- Small cup sink let into a fume hood's worktop, under a cold tap. Its rim must not stand above the worktop, so that spills run in.
- Datum: the sink's axis and the worktop's top face, heights upward.
- Worktop: 12.7 thick, with a 110 hole and a rebate 136 across and 4.2 deep.
- Gasket in the rebate: 133 outside, 111 inside, 1.5 thick, to be squeezed by about a fifth.
- Ring nut: thread 108 x 2, 15 high, bears on the worktop's underside at -12.7.
- Bottle trap: G1 1/2 female for a 40 mm waste; takes 18 of the tail, whose end is at -116.
- Tap outlet: 24 to one side of the axis, at +111.
- Sees water, thinned bleach, ethanol and dilute laboratory waste at 5 to 50 °C.
- Must hold back stirrers and stoppers.
- 600 a year.

PP stands up to bleach, ethanol and dilute waste, and moulding gives bowl, strainer and both threads in one piece with no joint to leak.

- **Rim:** 135 mm across and 3 mm thick. In the 4.2 mm rebate it leaves 1.2 mm for the 1.5 mm gasket, a squeeze of 20%, with its top level with the worktop.
- **Neck:** the 108 x 2 thread runs from 6 to 34 mm down. The nut ends at 27.7, so some thread is left for tightening.
- **Bowl:** about 100 mm across, which catches a stream 24 mm off the axis. It narrows downward by about 1 degree, so the core draws out.
- **Floor:** falls 6 mm towards the middle and drains into the strainer at 90 mm depth.
- **Strainer:** 19 holes of 5 mm, one in the middle and two hexagons round it at 8 mm pitch. That gives 373 mm², fits the flat floor and leaves 3 mm between holes. Stoppers stay in the bowl, and so do the common magnetic stirring bars, which are 6 to 8 mm thick. Six 8 mm holes round one of 10 mm would give much the same area, 380 mm², but all these bars can drop end-on through a 10 mm hole, and the 6 mm ones through 8 mm holes too. Only bars thinner than 5 mm can still pass.
- **Tail:** G1 1/2, 26 mm long, with a bore of about 42 mm to suit the 40 mm waste.

Most walls are near 3 mm, so they cool evenly.

The model, in CadQuery:

```python
"""Sink."""

import cadquery as cq

SINK_D = 135
SINK_NECK = 108
SINK_DEEP = 90
SINK_WALL = 3
TAIL_D = 47.8
TAIL_L = 26
HOLE_D = 5  # holds back stirring bars of 6 mm and more
HOLE_PITCH = 8

r, tail, wall, floor = SINK_NECK / 2, TAIL_D / 2, SINK_WALL, -SINK_DEEP

# half section of (radius, z)
outline = [
    (0, floor),
    (tail - wall, floor),
    (r - 9, floor + 6),
    (r - wall - 2, floor + 12),
    (r - wall - 1.1, -35),
    (r - wall - 0.6, -2),
    (r - 1.6, 0),
    (SINK_D / 2 - 0.5, 0),
    (SINK_D / 2, -0.8),
    (SINK_D / 2, -wall),
    (r, -wall),
    (r, -35),
    (r - 1.3, -36),
    (r - 2, floor + 10.5),
    (r - 7.5, floor + 3.3),
    (tail, floor - 2.3),
    (tail, floor - TAIL_L),
    (tail - wall + 0.3, floor - TAIL_L),
    (tail - wall, floor - wall),
    (0, floor - wall),
]
sink = cq.Workplane("XZ").polyline(outline).close().revolve(360, (0, 0), (0, 1))

# strainer: one hole in the middle and two hexagons round it
steps = range(-2, 3)
holes = [
    (HOLE_PITCH * (i + j / 2), HOLE_PITCH * j * 3**0.5 / 2)
    for i in steps
    for j in steps
    if abs(i + j) <= 2
]
strainer = (
    cq.Workplane("XY", origin=(0, 0, floor))
    .pushPoints(holes)
    .circle(HOLE_D / 2)
    .extrude(2 * wall, both=True)
)

result = sink.cut(strainer)
```
